The lower plate of a palletizing robot's box-shaped arm. Distances count from the elbow's axis.

- It joins the carriage's flat face, 920 mm away, to the elbow's round housing, 290 mm across.
- It lies between two side plates, 178 mm apart inside. Over the last 48 mm before the carriage these curve outward on a 56 mm radius, to 234 mm apart.
- It rises towards the elbow, by 26 mm over the side plates' 806 mm, or 1.85°.
- The arm is 285 mm high at the carriage, where it bends with 3,800 N·m at rest and 4,900 N·m in motion.
- An end stop is welded below, 263 mm from the axis. It takes 530 J over 37 mm, sideways.
- Two M12 × 1 switches must look down at the forearm from 172 mm, 23° either side of the arm's centreline.
- Yearly number: 120.

The floor closes the box and carries the arm's compression. In motion, 4,900 N·m over the 277 mm between roof and floor makes 17.7 kN. On 178 × 8 mm that is 12 MPa, even if the side plates carry none of it. The 8 mm also gives the end stop a firm base and each switch eight turns of thread.

Laser cutting S235 suits the outline, which follows its neighbours on all sides. Near the carriage the plate widens from 178 to 234 mm along the curved side plates, so the weld runs on without a gap. At the other end it is cut to the housing's 145 mm radius.

The switches get two threaded holes, 16 mm clear of the side plates. They are tapped after welding, so the fine threads stay clean.

CAD program (CadQuery, mm):

```python
"""Arm floor. It starts at the carriage's face, x = 0; the elbow's axis is at x = 920, and the underside lies on z = 0."""

import math
import cadquery as cq

ARM_LENGTH = 1150  # column axis to elbow
ELBOW_RANGE = 140
SENSOR_D = 12
SENSOR_LEAD_ROUND = 8
SWITCH_TRIP = 1  # degrees past the elbow's range
COLUMN_D = 280
FACE_Y = -COLUMN_D / 2
PAD_T = 14
BLOCK_H = 48
CARRIAGE_T = 30
BLOCK_SEAT = 2
CARRIAGE_BACK = FACE_Y - PAD_T - BLOCK_H + BLOCK_SEAT
CARRIAGE_FRONT = CARRIAGE_BACK - CARRIAGE_T
ARM_W, ARM_T, ARM_FLANGE_T = 190, 6, 8
FLARE_RADIUS, FLARE_ANGLE = 50, 60  # the webs (side plates) are rolled outward at the carriage; their edges leave a V for a full weld
FLARE_LENGTH = (FLARE_RADIUS + ARM_T) * math.sin(math.radians(FLARE_ANGLE))
ARM_ROOT, ARM_TIP = 1755, 1781
HOUSING_D = 290
ARM_SPAN = ARM_LENGTH + CARRIAGE_FRONT
WEB_LENGTH = ARM_SPAN - math.sqrt((HOUSING_D / 2) ** 2 - (ARM_W / 2 - ARM_T) ** 2)
ARM_RISE = math.atan((ARM_TIP - ARM_ROOT) / WEB_LENGTH)
ELBOW_SWITCH_AT = 172
FOREARM_W = 100
FOREARM_WALL = 5
SIDES = (-1, 1)


def polar(radius, angle):
    return radius * math.cos(math.radians(angle)), radius * math.sin(math.radians(angle))


def arm_flange(slope):
    """It lies between the webs, follows their flare, and is coped to the elbow housing."""
    lean, wide = ARM_FLANGE_T * abs(math.sin(slope)), ARM_W - 2 * ARM_T
    length = (ARM_SPAN - lean - HOUSING_D / 2 * (1 - math.cos(slope))) / math.cos(slope)
    flare, radius = FLARE_LENGTH - lean, FLARE_RADIUS + ARM_T
    turn = math.asin(flare / radius)
    root_y = ARM_W / 2 + FLARE_RADIUS - radius * math.cos(turn)
    mid_x = flare - radius * math.sin(turn / 2)
    mid_y = ARM_W / 2 + FLARE_RADIUS - radius * math.cos(turn / 2)
    tip_x = length - math.sqrt((HOUSING_D / 2) ** 2 - (wide / 2) ** 2)
    return (
        cq.Workplane("XY")
        .moveTo(0, -root_y)
        .threePointArc((mid_x, -mid_y), (flare, -wide / 2))
        .lineTo(tip_x, -wide / 2)
        .threePointArc((length - HOUSING_D / 2, 0), (tip_x, wide / 2))
        .lineTo(flare, wide / 2)
        .threePointArc((mid_x, mid_y), (0, root_y))
        .close()
        .extrude(ARM_FLANGE_T)
    )


LIMIT_ELBOW = 180 - ELBOW_RANGE - SWITCH_TRIP - math.degrees(math.asin((FOREARM_W / 2 - 2 * FOREARM_WALL + SENSOR_LEAD_ROUND) / ELBOW_SWITCH_AT))  # over the forearm's round edge
ELBOW_SWITCHES = [polar(ELBOW_SWITCH_AT, 180 + side * LIMIT_ELBOW) for side in SIDES]

switch_holes = (
    cq.Workplane("XY", origin=(ARM_SPAN, 0, 0))
    .pushPoints(ELBOW_SWITCHES)
    .circle(SENSOR_D / 2)
    .extrude(ARM_FLANGE_T)
)
floor = arm_flange(ARM_RISE).cut(switch_holes)

result = floor
```
